A flat ribbon cable, 6.5 wide and 1.1 thick, feeds a head that slides along a robot's arm. It stands on edge and rolls in a loop against the arm's beam, and this part keeps the loop from sagging. Measure from the ribbon's fixed clip, forward and up. The fixed run lies at height 0, the moving run at 22.5, and each run occupies the space 0.8 to 7.3 from its clip's seat. The fixed clip sits in this part, the moving clip on the carriage's back. The moving clip travels from 76 behind to 84 in front, where the loop's bend reaches 99 forward. An idler post, 8 across, stands at 106. The sliding carriage passes 9.5 from the beam's face. The beam has M3 holes at 16 and 46 behind, 10.5 high, and the clip's own screw is at 0, 4.85 high. We build 300 arms a year, and each must run for years without chafing the ribbon.

Depth is tight: 9.5 between beam and carriage, of which the ribbon needs most. A channel of 0.5 mm stainless sheet takes little of it and has smooth, hard faces for the ribbon to roll on.

The flanges stand 9 high and clear the carriage by 0.5. The fixed run reaches only 7.8 from the beam, but the moving run, which is held by the carriage, reaches 8.7: with flanges 8 high, 0.7 of its width would overhang the upper flange's edge, which could chafe it. At 9 high they cover the ribbon by 0.3. Inside they are 26.5 apart: 1.45 of air on each side of the loop, enough to roll freely and too little to sag.

The channel is 153 long. It ends 100 in front of the clip, just past the bend's foremost place and 2 short of the idler's post. It is laser cut and folded twice, and its edges are brushed, because a burr would cut the insulation. The ribbon's clip shares one of its three holes.

The model, in CadQuery:

```python
"""Ribbon guide. The loop of the head's ribbon rolls between its flanges.

The origin is the arm's: y runs to the rear and z up. The ribbon's fixed clip is at y = -151, z = -4.5, and the beam's face at x = 11.5.
"""

import cadquery as cq

CLEAR = {3: 3.4, 4: 4.5, 5: 5.5}
SHEET = 1.5
RIBBON_T = 1.1
CLIP_T = 0.8
ARM_RIGHT = 25
BEAM_T = 12
BEAM_BACK = ARM_RIGHT - SHEET
BEAM_X = BEAM_BACK - BEAM_T
Y_CLIP = (-151, -4.5)
GUIDE_Y, GUIDE_Z, GUIDE_H, GUIDE_T, GUIDE_SCREWS = (-251, -98), (-7, 20.5), 9, 0.5, [(-135, 6), (-105, 6)]

Y_CLIP_SCREW = (Y_CLIP[0], Y_CLIP[1] + RIBBON_T / 2 + CLIP_T + 3.5)

(front, rear), (low, high) = GUIDE_Y, GUIDE_Z

channel = (
    cq.Workplane("XY")
    .box(GUIDE_H - GUIDE_T, rear - front, high - low - 2 * GUIDE_T, centered=False)
    .edges("|Y and >X")
    .fillet(GUIDE_T)
    .translate((BEAM_X - GUIDE_H, front, low + GUIDE_T))
)
screw_holes = (
    cq.Workplane("YZ", origin=(BEAM_X, 0, 0))
    .pushPoints(GUIDE_SCREWS + [Y_CLIP_SCREW])
    .circle(CLEAR[3] / 2)
    .extrude(-GUIDE_T)
)
guide = (
    cq.Workplane("XY")
    .box(GUIDE_H, rear - front, high - low, centered=False)
    .edges("|Y and >X")
    .fillet(2 * GUIDE_T)
    .translate((BEAM_X - GUIDE_H, front, low))
    .cut(channel)
    .cut(screw_holes)
)

result = guide
```
